An air cylinder that draws a gripper's hooks lies beside a steel beam, and this part carries the cylinder's mounting plate out from that beam. The beam is 30 mm wide; from its centreline and top face, the cylinder's axis lies 97 mm to the side and 45 mm down, parallel to the beam, and the plate comes up past the top face and needs support from 38 to 130 mm out. The cylinder pushes and pulls with up to 630 N along its axis at every grip, another beam leaves 82 mm of height above the top face, the hall is dry, any open tube end is closed with a welded cap, and 40 are needed a year.

The cylinder's force acts both beside the beam and below the arm, so it bends the arm and twists it. A closed section is good at both.

I lay a 30 x 30 x 3 mm square tube across the beam's top. It is 145 mm long: 15 mm to the beam's far edge, for a weld across the full width, and 130 mm out to the plate's end.

- **Bending:** 630 N x 82 mm from the beam's edge is 52 N m, or 21 MPa.
- **Twist:** the cylinder lies 60 mm below the tube's axis, which gives 38 N m and about 9 MPa of shear.

Both are low for S235, which suits a weld loaded at every grip. The flat side gives the plate a straight seam. The tube is sawn square, and is powder-coated with the frame. Without a hole, the caps welded on its ends seal it: the trapped air blows through the last seam while that is welded, and swells again in the coating oven. So a 5 mm vent hole goes through its lower wall, 70 mm from the end at the beam's far edge. It lies in the middle of that wall's width, where the cylinder's force causes no bending stress.

The model, in OpenSCAD:

```openscad
// Cylinder arm.
//
// The tube runs along z from the beam's far edge, with x along the beam and y up.
// The beam's centreline is at z = 15 and its top face at y = -15.

$fn = 96;

frame_wall = 3;
lower_beam = [30, 45];
arm_bar = 30;
arm_v = -130;
eps = 0.01;

module rounded_rectangle(width, height, radius) {
    offset(r = radius)
        square([width - 2 * radius, height - 2 * radius], center = true);
}

// Cold-formed tube along z: width along x.
module hollow_section(width, height, wall, length) {
    linear_extrude(height = length)
        difference() {
            rounded_rectangle(width, height, 1.5 * wall);
            rounded_rectangle(width - 2 * wall, height - 2 * wall, 0.5 * wall);
        }
}

module cylinder_arm() {
    difference() {
        hollow_section(arm_bar, arm_bar, frame_wall, lower_beam[0] / 2 - arm_v);
        // Vent through the lower wall, as caps close both ends
        translate([0, -arm_bar / 2 - eps, 70])
            rotate([-90, 0, 0])
                cylinder(h = frame_wall + 2 * eps, d = 5);
    }
}

cylinder_arm();
```
